Blanks of 10 x 5 x 2 mm that fail the sorting drop into a flat ring-shaped pan round our vibrating bowl. They creep clockwise along it, flat or on edge, and must be turned back into the bowl without jamming.

Datum: the bowl's axis and the pan's top face; angles counter-clockwise. The pan runs from radius 102 to a wall at 146. The bowl's wall, radius 100 to 102, has a window from 292° to 322°, 7 mm high from the pan up. Pan and bowl are stainless sheet, welded, and the outer wall goes on after your piece. Everything twists by ±0.25° at about 100 Hz. Five a year.

A straight stop across the pan would pile the blanks up. They need a face that turns them gradually, so this one curves from the outer wall at 332° to the far side of the window at 296°. That is 46 mm inward over 77 mm of travel, about 30° to the flow. It leaves 26° of the window open, some 45 mm, for a 10 mm blank.

The height is 6 mm: above a blank on edge, which is 5, and below the window's top, so the inner end passes through the wall and leaves no corner to catch on.

It is cut by laser from 6 mm stainless plate, which gives both curves without milling, and it welds to the pan. It weighs about 30 g, so the shaking pulls on the weld with only some 6 N.

CAD program (build123d, mm):

```python
"""Scoop."""

from math import cos, radians, sin
from build123d import *

UP = (0, 0, 1)
BOWL_R = 100
RETURN = (292, 322)
SCOOP_FROM, SCOOP_TO, SCOOP_T = 332, 296, 6
PAN_R = 146


def polar(r, angle, z=0):
    return Vector(r * cos(radians(angle)), r * sin(radians(angle)), z)


outer, middle, turn = PAN_R - 0.05, (PAN_R + BOWL_R) / 2, (SCOOP_FROM + SCOOP_TO) / 2 + 1
with BuildPart() as p:
    with BuildSketch():
        with BuildLine():
            face = ThreePointArc(polar(outer, SCOOP_FROM), polar(middle, turn), polar(BOWL_R, SCOOP_TO))
            back = ThreePointArc(polar(outer, SCOOP_FROM - 7), polar(middle, turn - 7), polar(BOWL_R, RETURN[0] + 0.5))
            RadiusArc(face @ 0, back @ 0, outer)
            Line(face @ 1, back @ 1)
        make_face()
    extrude(amount=SCOOP_T, dir=UP)

result = p.part
```
